A thin toothed rack is bonded along the top of a guide rail. This part holds down its left end, so that a pinion can't peel it off. Measure from the axis of the rail's last screw hole: x towards the rail's middle, y towards its back, z up from its top.
- Screw hole: counterbore 6.0 mm wide and 3.1 mm deep.
- An M3 screw with a head 4.5 mm wide and 3 mm high goes in afterwards, and must clamp steel on steel.
- Rack end: a tongue 1.2 mm high, y -4.7 to -3, which starts at x 2.2. From x 5.7 on the rack is 2 mm high.
- Room: z up to 2.5, y -6.5 to 3.5.
- Upward push: 0.1 N, from 0.3 N on teeth with 20° flanks.
- Four in each stage, 1200 a year.
- Greased surroundings, wiped with isopropanol.

The rail offers one place to hold on to, the counterbore of its last screw, and the screw needs that too. The clamp therefore has a sleeve that is pressed in round the screw's head.

The sleeve is 6.1 mm wide for a 6.0 mm hole. Its 4.7 mm bore closes to about 4.6 mm and still lets the 4.5 mm head through. It is 3 mm long and ends 0.1 mm above the counterbore's floor, so the screw bears on steel only. Acetal gives enough for such a fit.

The plate on top measures 10 x 9 x 2 mm. A pocket in its underside is as high as the tongue, 1.2 mm, and holds it down without play under a roof of 0.8 mm. Sideways there is 0.15 mm on each side, and 0.7 mm at the tip for differences in the rack's length. The pocket is open below, so the part leaves a simple mould, which 1200 a year justify.

The model, in CadQuery:

```python
"""Left rack clamp. Its sleeve is pressed into the rail's last counterbore, round the screw's head; a pocket holds the rack's end down. end: -1 or 1 along the rail."""

import cadquery as cq

RAIL_HOLE_Y = 5.5
RACK_H = 2
RACK_Y = (-0.5, 0.8, 2.5)
TONGUE_L, TONGUE_H, TONGUE_PLAY = 3.5, 1.2, 0.15
CLAMP_L, CLAMP_W, CLAMP_BORE = 10, 9, 4.7
SPIGOT_D = 6.1
SPIGOT_L = 3

end = -1

y0, y1, y2 = [y - RAIL_HOLE_Y for y in RACK_Y]

plate = (
    cq.Workplane("XY", origin=(0, y0, 0))
    .box(CLAMP_L, CLAMP_W, RACK_H, centered=(True, False, False))
    .edges("|Z")
    .fillet(0.5)
)
pocket = cq.Workplane("XY", origin=(-end * (CLAMP_L - TONGUE_L) / 2, y1 - TONGUE_PLAY, 0)).box(
    TONGUE_L, y2 - y1 + 2 * TONGUE_PLAY, TONGUE_H, centered=(True, False, False)
)
spigot = cq.Workplane("XY").circle(SPIGOT_D / 2).extrude(-SPIGOT_L).faces("<Z").edges().chamfer(0.2)

clamp = (
    plate.cut(pocket)
    .union(spigot)
    .faces(">Z")
    .workplane(origin=(0, 0, 0))
    .hole(CLAMP_BORE)
)

result = clamp
```
